- Base plate of a self-driving warehouse robot, 770 kg laden. Datum: the plate's centre, x lengthwise, y across.
- Two 4 mm upright ribs stand on it, inner faces at y ±102.
- Two 4 mm cross walls, 44 high, are welded to it and to both ribs, at x −145 to −141 and 47 to 51.
- Six pillars with 12 mm spigots, at x −112, −40 and 28, y ±84, press down with 6.4 kN in all, centred on x 0, y 0.
- Four guide posts for a lifting deck stand in it with 14 mm spigots, at x −150 and 210, y ±142. They must be parallel.
- Castors at (±340, ±200) sweep circles of 162 mm at the plate's level.
- Drive units need x −180 to 184 free, outward from y ±178.
- A belt loop above, x −116 to 40 and 80 wide, is changed from below. A camera at (81, 0) looks down through 50 x 88.
- M4 screws from above hold a computer at (−312, ±84), an inertial unit at (−59, −142) and (−1, −142), a speaker at (−74, 142) and (14, 142), and a converter at (410, 6) and (410, 84). Six from below, at x −100, −10 and 80, y ±62, hold a clear hatch under belt and camera.
- The covers' inside measures 914 x 614, corner radius 127.
- Dry, indoors. 150 a year.

Two fifths of the plate are openings, so I cut it by laser from 6 mm S355 and weld the ribs on to stiffen it. The pillars stand 18 mm inside the ribs. The pair at x 28 is nearest the load and takes about 2 kN a pillar, so 36 N m on a strip 60 wide less its 12.3 hole: about 126 MPa. The belt opening cuts this strip off at y ±55, so the cross wall at x 47 has to carry the moment from rib to rib: 28 MPa in its 4 x 44 section.

The castors get 177 mm holes, 7 mm clear of their sweep, which leaves a rim of 16 mm at the plate's corners. The wells for the drive units run from x −185 to 188 and are open at the sides, so a unit can slide in.

A 168 x 110 opening lets the belt out. A web of 14 mm parts it from the camera's 50 x 90 window. The window's corner radii are only 1 mm, since radii of 10 mm would cut up to 3.5 mm off the corners of the camera's view.

Welding would spoil the posts' alignment, so their 14 mm holes are drilled and reamed afterwards, in line with the posts' upper supports. The program leaves them out, since holes cut by laser at 14 mm would leave nothing to ream. Small units on the floor, and the hatch under it, are screwed into M4 threads in the plate.

The part in CadQuery (millimetres):

```python
"""Floor."""

import cadquery as cq

LENGTH, WIDTH, CORNER = 920, 620, 130
CX, CY = LENGTH / 2 - CORNER, WIDTH / 2 - CORNER  # centres of the plan's corners
COVER_IN = CORNER - 3
FLOOR_T = 6
WELL_X = (-185, 188)
WELL_Y = 174
CASTOR_X = 340
CASTOR_Y = 200
HATCH_X = -42
HATCH_OPENING = (168, 110)
FLOOR_CAMERA_X = 81
FLOOR_WINDOW = (50, 90)
HATCH_SCREWS = [(x, y) for x in (-100, -10, 80) for y in (-62, 62)]
PILLARS = [(x, y) for x in (-112, -40, 28) for y in (-84, 84)]
EAR = 9
COMPUTER = (150, 160, 55)
SENSOR = (40, 36, 30)
SPEAKER = (70, 56, 32)
RELEASE_SUPPLY = (60, 40, 26)
COMPUTER_AT = (-312, 0)
RELEASE_SUPPLY_AT = (410, 45)
INERTIAL_AT = (-30, -142)
SPEAKER_AT = (-30, 142)
SIDES = (-1, 1)


def block(width, height, points=((0, 0),)):
    """Blocks as thick as the floor, standing on XY."""
    return cq.Workplane("XY").pushPoints(points).box(width, height, FLOOR_T, centered=(True, True, False))


def moved(points, x, y):
    return [(x + p[0], y + p[1]) for p in points]


def ears(size, at=(0, 0), across=False):
    """Where the two screws of an electrical unit go."""
    reach = size[0] / 2 + EAR
    return moved([(0, -reach), (0, reach)] if across else [(-reach, 0), (reach, 0)], *at)


wells = block(
    WELL_X[1] - WELL_X[0], WIDTH / 2, [(sum(WELL_X) / 2, s * (WELL_Y + WIDTH / 4)) for s in SIDES]
).edges("|Z").fillet(10)

hatch = (
    block(*HATCH_OPENING, [(HATCH_X, 0)])
    .edges("|Z and <X").fillet(10)
    .edges("|Z and >X").fillet(45)
)

# larger radii would cut into the camera's view
window = block(*FLOOR_WINDOW, [(FLOOR_CAMERA_X, 0)]).edges("|Z").fillet(1)

floor = (
    block(2 * (CX + COVER_IN), 2 * (CY + COVER_IN))
    .edges("|Z").fillet(COVER_IN + 1)
    .faces(">Z").workplane(origin=(0, 0, 0))
    .rarray(2 * CASTOR_X, 2 * CASTOR_Y, 2, 2).hole(177)  # the castors' sweep
    # the posts' holes are drilled and reamed after welding
    .pushPoints(PILLARS).hole(12.3)
    .pushPoints(
        ears(COMPUTER, COMPUTER_AT, True)
        + ears(SENSOR, INERTIAL_AT)
        + ears(SPEAKER, SPEAKER_AT)
        + ears(RELEASE_SUPPLY, RELEASE_SUPPLY_AT, True)
        + HATCH_SCREWS
    ).hole(4)
    .cut(wells)
    .cut(hatch)
    .cut(window)
)

result = floor
```
